- Top member of an underwater vehicle's frame, 56 mm above the lower one. Datum: vehicle centre; x forward, y to port, mm.
- Passes a 296 housing at the centre, 96 thruster ducts at (±206, ±181), and a 160 battery aft of x -220 whose axis lies 28 below this part.
- Clears the outer thrusters' tunnels, 104 across outside; their axes lie level, 28 below this part, pass (±192, ±322) and run 30° inward to bow and stern.
- M5 fixings: (±205.5, ±238.8), (±177.5, ±231.3), (±151.4, ±280.8), (±176.6, ±266.3), (±62, ±214), (212, ±92), (-268, ±126), (-191, ±34), (-305, ±98), (-196, ±98).
- M6: (-405, ±112). M4: (290, ±9) and (-454, -318, -182; ±85.5). M10: (246, 0).
- Cams 10 thick swing through at y ±98, x -298 to -207.
- Foam ties 5 wide pass at (±137, ±162); cables at (236, ±48), (-209, -66) and (±146, ±215).
- Hauling pulls 2.2 kN forward, in plane, at the M10 hole.
- Sea water; 10 a year.

Every neighbour lies flat on this part or passes through it, so a flat sheet with holes does the whole job. It is laser cut from 4 mm 6061-T6 and anodised, with no tooling.

The centre hole is 298 mm, 1 mm clear of the housing all round. Round each duct the plate is cut to 102 mm. Four arms reach out to the outer thruster fixings. Aft, two legs run beside the battery with 154 mm between them; at the plate's height the battery is only 150 mm wide.

Slots 12 mm wide let the cams through. The 30 mm hole at (282, -62) only saves weight. Cable windows of 40 mm flank the M10 hole and leave 56 mm between them. Less the 11 mm hole, the hauling pull gives 2,200 / (45 x 4) = 12 MPa there.

The part in FreeCAD (millimetres):

```python
"""Upper plate. z = 0 is its underside, 28 above the vehicle's centre."""

import math
import FreeCAD as App
import Part
from FreeCAD import Vector

WELL_X = 206
WELL_Y = 181
BOW_EYE_X = 246
TUNNEL_X = 192
TUNNEL_Y = 322
TUNNEL_ANGLE = 30
PAD = 51
PAD_TURN = 15
CABLE_TURN = 150
CABLE_DROP = 68
PLATE = 4
BRACKET_T = 10
BRACKET_SCREW = 14.5
PILLARS = [(x, s * y) for x, y in ((62, 214), (-62, 214), (212, 92), (-268, 126)) for s in (1, -1)]
TAIL_PILLARS = [(-405, s * 112) for s in (1, -1)]  # thick ones, which take the bending when a hand leans on the lever
BOW_THREAD = 10
POD_SLOT_X, POD_SLOT_Y, POD_SLOT_R = -200, 77, 18
ARM_EDGE, ARM_TIP = [(56, 54), (27, 54), (20, 49), (-22, 49)], [(106, 280), (88, 236)]  # the arm that carries two thrusters: along and beside the tunnel, then in plan
RAIL_X = -318
RAIL_SCREW_Y = 85
RAIL_SCREWS = (-136, 0, 136)
RAIL_PLAY = 0.5  # the pod lies on the lower rails; the upper ones stand so much further out
PLUG_X = -196
PLUG_PLATE_SCREW = 34
FOAM_D = 420
STRAP_Y = 162
STRAP_W = 5
STRAP_T = 1.4
DRUM_D = 296
PIVOT_X = -245
ARM_Y = 90
ARM_T = 3
CAM_T = 10
CAM_Y = ARM_Y + ARM_T + CAM_T / 2
CLEVIS_SLOT = (-53, 38)
CLEVIS_SCREWS = (-60, 49)
CAMERA_X = 330
CAMERA_CAP_T = 8
CAMERA_FOOT = (-32, 9)
CLEAR = {2.5: 2.9, 3: 3.4, 4: 4.5, 5: 5.5, 6: 6.6, 8: 9, 10: 11}
Z = Vector(0, 0, 1)
SIDES, CORNERS = (1, -1), [(1, 1), (-1, 1), (1, -1), (-1, -1)]


def polar(r, angle):
    return Vector(r * math.cos(math.radians(angle)), r * math.sin(math.radians(angle)), 0)


def rounded(points, radii):
    """A polygon with its corners rounded, by one radius or by one each."""
    points = [Vector(*p) for p in points]
    if not isinstance(radii, list):
        radii = [radii] * len(points)
    arcs = []
    for i, (point, radius) in enumerate(zip(points, radii)):
        back = (points[i - 1] - point).normalize()
        ahead = (points[(i + 1) % len(points)] - point).normalize()
        half = back.getAngle(ahead) / 2
        reach = radius / math.tan(half)
        middle = point + (back + ahead).normalize() * (radius / math.sin(half) - radius)
        arcs.append((point + back * reach, middle, point + ahead * reach))
    edges = []
    for i, arc in enumerate(arcs):
        edges.append(Part.Arc(*arc).toShape())
        edges.append(Part.LineSegment(arc[2], arcs[(i + 1) % len(arcs)][0]).toShape())
    return Part.Face(Part.Wire(edges))


def rounded_rectangle(x, y, length, width, radius):
    """A rectangle centred on x, y, with rounded corners."""
    a, b = length / 2, width / 2
    return rounded([(x - a, y - b), (x + a, y - b), (x + a, y + b), (x - a, y + b)], radius)


def slot(length, width):
    """A slot along x, centred on the origin; length is between the centres of its ends."""
    a, r = length / 2, width / 2
    return Part.Face(Part.Wire([
        Part.LineSegment(Vector(-a, -r), Vector(a, -r)).toShape(),
        Part.Arc(Vector(a, -r), Vector(a + r, 0), Vector(a, r)).toShape(),
        Part.LineSegment(Vector(a, r), Vector(-a, r)).toShape(),
        Part.Arc(Vector(-a, r), Vector(-a - r, 0), Vector(-a, -r)).toShape(),
    ]))


def tunnel_point(t, out=0):
    """A point at the port bow tunnel, t along it from its thruster."""
    return Vector(TUNNEL_X, TUNNEL_Y) + polar(t, -TUNNEL_ANGLE) + polar(out, 90 - TUNNEL_ANGLE)


def thrusters(side):
    """Bow and stern vertical, then bow and stern horizontal: the origin of each and the direction to its bracket."""
    mirrored = lambda v, end: Vector(end * v.x, side * v.y)
    return ([(Vector(end * WELL_X, side * WELL_Y), mirrored(polar(1, 90 + PAD_TURN), end)) for end in SIDES]
            + [(Vector(end * TUNNEL_X, side * TUNNEL_Y), mirrored(polar(1, 270 - TUNNEL_ANGLE), end)) for end in SIDES])


THRUSTERS = thrusters(1) + thrusters(-1)
BRACKETS = [(origin + way * (PAD + BRACKET_T / 2), way.cross(Z)) for origin, way in THRUSTERS]
FRAME_POINTS = ([origin + along * (s * BRACKET_SCREW) for origin, along in BRACKETS for s in SIDES]
                + [Vector(*p) for p in PILLARS]
                + [Vector(PLUG_X + BRACKET_T / 2, s * PLUG_PLATE_SCREW) for s in SIDES])
UPPER_RAIL_POINTS = [Vector(RAIL_X + x, s * (RAIL_SCREW_Y + RAIL_PLAY)) for s in SIDES for x in RAIL_SCREWS]
CLEVIS_POINTS = [Vector(PIVOT_X + x, s * CAM_Y) for s in SIDES for x in CLEVIS_SCREWS]
CAMERA_BACK = CAMERA_X - CAMERA_CAP_T
CAMERA_POINTS = [Vector(CAMERA_BACK + CAMERA_FOOT[0], s * CAMERA_FOOT[1]) for s in SIDES]
STRAP_HALF = math.sqrt((FOAM_D / 2) ** 2 - (STRAP_Y - STRAP_W / 2) ** 2)
UPPER_WINDOW = (236, 48)


def holes(points, d):
    """Round holes, as faces."""
    return [Part.Face(Part.Wire(Part.makeCircle(d / 2, Vector(*p)))) for p in points]


def plate_outline(bow, tail):
    """A frame plate: the given bow (port side first), the four thruster arms, and the tail's two legs beside the pod."""
    arm = [(218, 226), *[tuple(tunnel_point(t, -beside))[:2] for t, beside in ARM_EDGE], *ARM_TIP]
    port = [(WELL_X, 135), *arm, *[(-x, y) for x, y in arm[::-1]], *tail, (-472, POD_SLOT_Y), (POD_SLOT_X, POD_SLOT_Y)]
    corners = [*bow[::-1], *port, *[(x, -y) for x, y in port[::-1]]]
    outline = rounded(corners, [POD_SLOT_R if x == POD_SLOT_X else 6 for x, _ in corners])

    cuts = holes([(a * WELL_X, b * WELL_Y) for a, b in CORNERS], 2 * PAD)
    way = polar(1, CABLE_TURN)
    for a, b in CORNERS:
        cable = Vector(a * (WELL_X + way.x * (CABLE_DROP - 10)), b * (WELL_Y + way.y * (CABLE_DROP - 10)))
        cuts.append(slot(20, 12).rotated(Vector(), Z, a * b * CABLE_TURN).translated(cable))
        cuts.append(rounded([(a * x, b * y) for x, y in ((112, 240), (146, 238), (160, 250), (128, 270))], 5))
    cuts += holes(FRAME_POINTS, CLEAR[5]) + holes(TAIL_PILLARS, CLEAR[6])
    cuts += [slot(84 - 22, 22).translated(Vector(0, s * 212, 0)) for s in SIDES]
    return outline.cut(cuts)


outline = plate_outline([(262, 128), (290, 112), (296, 42), (316, 30), (316, -70), (262, -128)],
                        [(-WELL_X, 140), (-282, 140), (-316, 126), (-412, 124), (-472, 92)])
cuts = holes([(0, 0)], DRUM_D + 2)
cuts += holes([(UPPER_WINDOW[0], s * UPPER_WINDOW[1]) for s in SIDES], 40) + holes([(282, -62)], 30)
cuts += holes(CLEVIS_POINTS, CLEAR[5]) + holes(CAMERA_POINTS + UPPER_RAIL_POINTS, CLEAR[4])
cuts += holes([(BOW_EYE_X, 0)], CLEAR[BOW_THREAD])
for s in SIDES:
    cuts.append(rounded_rectangle(PIVOT_X + sum(CLEVIS_SLOT) / 2, s * CAM_Y, CLEVIS_SLOT[1] - CLEVIS_SLOT[0], CAM_T + 2, 3))
    for end in SIDES:
        cuts.append(rounded_rectangle(end * (STRAP_HALF + STRAP_T / 2), s * STRAP_Y, 5, STRAP_W + 4, 2))

result = outline.cut(cuts).extrude(Vector(0, 0, PLATE)).removeSplitter()
Part.show(result)
```
